This is the lower length of a brass scale's pillar. It stands on a hub, holds a pulley for the lifting cord and carries the upper length.

Measured upwards from the hub's top face:
- 0: stands on a Ø25 hub, held by a central M8 stud that enters 12.5 mm.
- 98 mm: axis of a pulley, Ø20 × 5.6 mm, on a 4 mm dowel 20 mm long, set across the scale. The dowel must not turn.
- The 2.4 mm cord comes down behind the pillar, passes under the pulley and leaves forwards, as steeply as 47° below level. The pillar must keep it in the groove.
- 225 mm: takes the upper length's spigot, Ø10.04 × 15 mm, which is pushed in with a press. Its shoulder is Ø17.
- Forward bending: 3.8 N·m just below the pulley, 6 N·m at the foot.
- Polished, on show; turning limit 300 mm; 300 a year.

At 225 mm this can be one turning in free-cutting brass C360, with the pulley's place milled afterwards.

An egg-shaped boss surrounds the pulley, with flats 20 mm apart to match the dowel. A 6 mm slot runs through it from front to back and leaves 0.2 mm each side of the pulley, so the cord cannot slip off the groove. The slot reaches 14 mm above the axle but 26 mm below, because the sloping cord leaves the neck nearly 24 mm down. The dowel hole is 0.03 mm under size for a press fit.

The Ø16.6 neck, where the slot cuts it, is among the weakest sections: 3,800 N·mm / 205 mm³ = 19 MPa, which is low for brass.

The foot has 15 mm of M8 thread. At the top, a 10 mm bore 16 mm deep takes the spigot with 1 mm to spare. The collar just below the joint gives the press something to bear against.

The model, in FreeCAD:

```python
"""Lower pillar."""

import math

import FreeCAD as App
import Part
from FreeCAD import Vector

PITCH = {1.6: 0.35, 2: 0.4, 3: 0.5, 4: 0.7, 5: 0.8, 8: 1.25}  # ISO metric coarse
TIGHT = 0.03
HUB_Z = 54
HUB_H = 32
HUB_D = 25
LOWER_L = 225
JOINT_D = 10
JOINT_L = 15
PILLAR_M = 8
PILLAR_THREAD = 13
PULLEY_Z = 184
AXLE_D = 4
LOWER_FLATS = 20
SLOT_W = 6
LOWER_SLOT = (-26, 14)
LOWER_SLOT_R = 2.6
LOWER_Z = HUB_Z + HUB_H
LOWER_AXLE = PULLEY_Z - LOWER_Z


def collar(z, r):
    """A bead between two fillets, on a shaft of radius r."""
    return [(r, z - 6.5, 2), (r + 1.5, z - 5), (r + 1.5, z - 3), (r + 4.8, z, 2), (r + 1.5, z + 3), (r + 1.5, z + 5), (r, z + 6.5, 2)]


def egg(z, r, neck, half, radius):
    """An egg-shaped boss between two necks."""
    return [(neck, z - half), (r, z, radius), (neck, z + half)]


def barrel(d, h, chamfer):
    return [(0, 0), (d / 2 - chamfer, 0), (d / 2, chamfer), (d / 2, h - chamfer), (d / 2 - chamfer, h), (0, h)]


HUB = barrel(HUB_D, HUB_H, 0.5)
LOWER_PILLAR = [*HUB[:3], (HUB_D / 2, 6, 3), (10.3, 8.5), (10.3, 16.5), (11.3, 18, 1), (10, 19.5), (6.3, 27, 7), (8.3, 31), (10.3, 33, 0.8), (8.3, 34.5), (12.3, 40, 7),
                (7, 51, 9), (9.8, 56.5), (9.8, 58), (12.7, 61, 2), (9.8, 64), (9.8, 65.5), (8.3, 67, 2), *egg(LOWER_AXLE, 17.5, 8.3, 17, 24), *collar(135.5, 7.9),
                *collar(LOWER_L - 5, 7.5)[:-1], (0, LOWER_L)]


def outline(corners):
    """A face in the XZ plane; a corner's third number is its fillet radius."""
    points = [Vector(c[0], 0, c[1]) for c in corners]
    edges = []
    last = points[0]
    for corner, point, following in zip(corners[1:], points[1:], points[2:] + points[:1]):
        if len(corner) == 3:
            radius = corner[2]
            back = (last - point).normalize()
            ahead = (following - point).normalize()
            half = back.getAngle(ahead) / 2
            length = radius / math.tan(half)
            start = point + back * length
            middle = point + (back + ahead).normalize() * (radius / math.sin(half) - radius)
            end = point + ahead * length
            edges.append(Part.LineSegment(last, start).toShape())
            edges.append(Part.Arc(start, middle, end).toShape())
            last = end
        else:
            edges.append(Part.LineSegment(last, point).toShape())
            last = point
    edges.append(Part.LineSegment(last, points[0]).toShape())
    return Part.Face(Part.Wire(edges))


def turned(corners):
    return outline(corners).revolve(Vector(0, 0, 0), Vector(0, 0, 1), 360)


def drilled_depth(d, depth):
    return depth + 3 * PITCH[d]


def drilled(d, depth):
    """A blind hole under z = 0, with the drill's point."""
    return turned([(0, 0), (0, -depth - 0.3 * d), (d / 2, -depth), (d / 2, 0)])


def tapped(d, depth):
    """A blind tapped hole under z = 0."""
    core, floor = (d - PITCH[d]) / 2, drilled_depth(d, depth)
    return turned([(0, 0), (0, -floor - 0.6 * core), (core, -floor), (core, -depth), (d / 2, -depth), (d / 2, 0)])


def pillar(profile, axle, flats, slot, radius):
    """A turned length whose boss has a slot, two flats and an axle hole."""
    opening = Part.makeBox(2 * flats, SLOT_W, slot[1] - slot[0], Vector(-flats, -SLOT_W / 2, axle + slot[0]))
    along_x = [e for e in opening.Edges if abs(e.tangentAt(e.FirstParameter).x) > 0.9]
    opening = opening.makeFillet(radius, along_x)
    sides = [
        Part.makeBox(2 * flats, flats, 2 * flats, Vector(-flats, y - flats / 2, axle - flats))
        for y in (flats, -flats)
    ]
    hole = Part.makeCylinder((AXLE_D - TIGHT) / 2, 2 * flats, Vector(0, -flats, axle), Vector(0, 1, 0))
    return turned(profile).cut(opening).cut(sides[0]).cut(sides[1]).cut(hole)


joint = Part.makeCylinder(JOINT_D / 2, JOINT_L + 1, Vector(0, 0, LOWER_L - JOINT_L - 1))

result = (
    pillar(LOWER_PILLAR, LOWER_AXLE, LOWER_FLATS, LOWER_SLOT, LOWER_SLOT_R)
    .cut(tapped(PILLAR_M, PILLAR_THREAD + 2).rotated(Vector(0, 0, 0), Vector(1, 0, 0), 180))
    .cut(drilled(JOINT_D - 0.2, JOINT_L + 2).translated(Vector(0, 0, LOWER_L)))
    .cut(joint)
    .removeSplitter()
)
Part.show(result)
```
